A centrifuge's lid needs a stiff core that joins its hinges, its lock strikers and two plastic shells. Heights are above the deck; x and y are from the rotor's axis, y to the rear.

1. Its underside lies 20 mm up, over a plastic liner. The liner's middle rises through it as a cone, 56 mm in radius at that height, and takes in air there.
2. Two strikers, 4 × 26 mm in section, hang through it at (±215, -274).
3. Two upright hinge arms stand on it at x = ±215, from y = -200 to the rear. Each sends a tongue of 4 × 14 mm down at y = 206.
4. It carries the outer cover near both sides. The cover's underside is 75.4 mm up at y = 150, and climbs from 51 to 61 mm between y = -230 and -190.
5. Level with it, the hinge brackets begin at y = 246.6.
6. The lock can pull one striker down with 250 N.

Yearly need: 1,500.

Everything in the lid is placed from this part, so I make it one sheet of 3 mm mild steel, which welds and bends easily. Its flat measures 500 × 538 mm and ends at y = 244, 2.6 mm before the hinge brackets.

Slots with 0.3 mm of play place the strikers and the arms' tongues for welding. A hole of 62 mm radius leaves about 6 mm round the liner's cone and keeps the air's way open.

The cover rests on four props, 40 mm wide, bent up from the same sheet. Their ends are cut to the slope of its underside, so they set its height without separate spacers. Each bend starts 0.5 mm outside the plate's edge, so that edge needs no relief cuts.

Ahead of the arms the plate is on its own. If a strip 110 mm wide takes the lock's pull, 250 N × 74 mm over 110 × 3² / 6 = 165 mm³ is 112 MPa, under half the steel's yield.

CAD program (FreeCAD, mm):

```python
"""Lid plate."""

import math

import FreeCAD as App
import Part
from FreeCAD import Vector

WIDTH = 554
THIN = 3
PLATE = 4
TAB_PLAY = 0.3
SKIN_T = 2.6
SHOULDER = [(-326, -20), (-300, 32, 45), (-150, 78, 600), (300, 78), (300, -20)]
LINER_TOP = 19
LID_PLATE_W = 500
LID_PLATE_Y = (-294, 244)
TAPE_T = 1
PROP_W = 40
PROP_Y = (-210, 150)
LID_PLATE_TOP = LINER_TOP + TAPE_T + THIN
LUG_X = 215  # the plane of strikers, hinge arms and gas springs
STRIKER_Y = -274
STRIKER_W = 26
SPRING_Y = 206
SIDES = (-1, 1)


def outline(corners, inset=0):
    """A polygon whose corners are (u, v) or (u, v, radius)."""
    points = [Vector(c[0], c[1], 0) for c in corners]
    bends = []
    for i, corner in enumerate(corners):
        point = points[i]
        before = (point - points[i - 1]).normalize()
        after = (points[(i + 1) % len(points)] - point).normalize()
        half = before.getAngle(after) / 2
        inward = (after - before).normalize()
        radius = corner[2] if len(corner) == 3 else 0
        if inset:  # all corners are convex here
            point = point + inward * (inset / math.cos(half))
            radius = max(radius - inset, 0)
        reach = radius * math.tan(half)
        middle = point + inward * (radius / math.cos(half) - radius)
        bends.append((radius, point - before * reach, middle, point + after * reach))

    edges = []
    for i, (radius, start, middle, end) in enumerate(bends):
        if radius:
            edges.append(Part.Arc(start, middle, end).toShape())
        edges.append(Part.LineSegment(end, bends[(i + 1) % len(bends)][1]).toShape())
    return Part.Face(Part.Wire(edges))


def mirrored(corners):
    """The right half of a polygon, and then its left half."""
    return corners + [(-u, *rest) for u, *rest in reversed(corners)]


def channel(width, height, t):
    """The section of a sheet bent to a U, standing on v = 0."""
    half = width / 2
    return outline(mirrored([(half, 0, 2 * t), (half, height), (half - t, height), (half - t, t, t)]))


LID_PLATE_PLAN = mirrored([(LID_PLATE_W / 2, y, 12) for y in LID_PLATE_Y])
LID_SLOTS = [((s * LUG_X, y), (PLATE + TAB_PLAY, length + TAB_PLAY)) for s in SIDES for y, length in ((STRIKER_Y, STRIKER_W), (SPRING_Y, 14))]


def lid_plate(hole):
    bottom = LID_PLATE_TOP - THIN
    sheet = outline(LID_PLATE_PLAN)
    sheet.translate(Vector(0, 0, bottom))
    cuts = [Part.makeCylinder(hole, THIN + 2, Vector(0, 0, bottom - 1))]
    for (x, y), (width, length) in LID_SLOTS:
        cuts.append(Part.makeBox(width, length, THIN + 2, Vector(x - width / 2, y - length / 2, bottom - 1)))
    return sheet.extrude(Vector(0, 0, THIN)).cut(cuts)


shoulder = outline(SHOULDER, SKIN_T)
shoulder.Placement = App.Placement(Vector(-WIDTH, 0, 0), App.Rotation(Vector(1, 1, 1), 120))
shoulder = shoulder.extrude(Vector(2 * WIDTH, 0, 0))

props = []
for y in PROP_Y:
    section = channel(LID_PLATE_W + 4 * THIN + 1, 70, THIN)
    section.Placement = App.Placement(Vector(0, y - PROP_W / 2, LID_PLATE_TOP - THIN), App.Rotation(Vector(1, 0, 0), 90))
    props.append(section.extrude(Vector(0, PROP_W, 0)).common(shoulder))

result = lid_plate(62).multiFuse(props).removeSplitter()
Part.show(result)
```
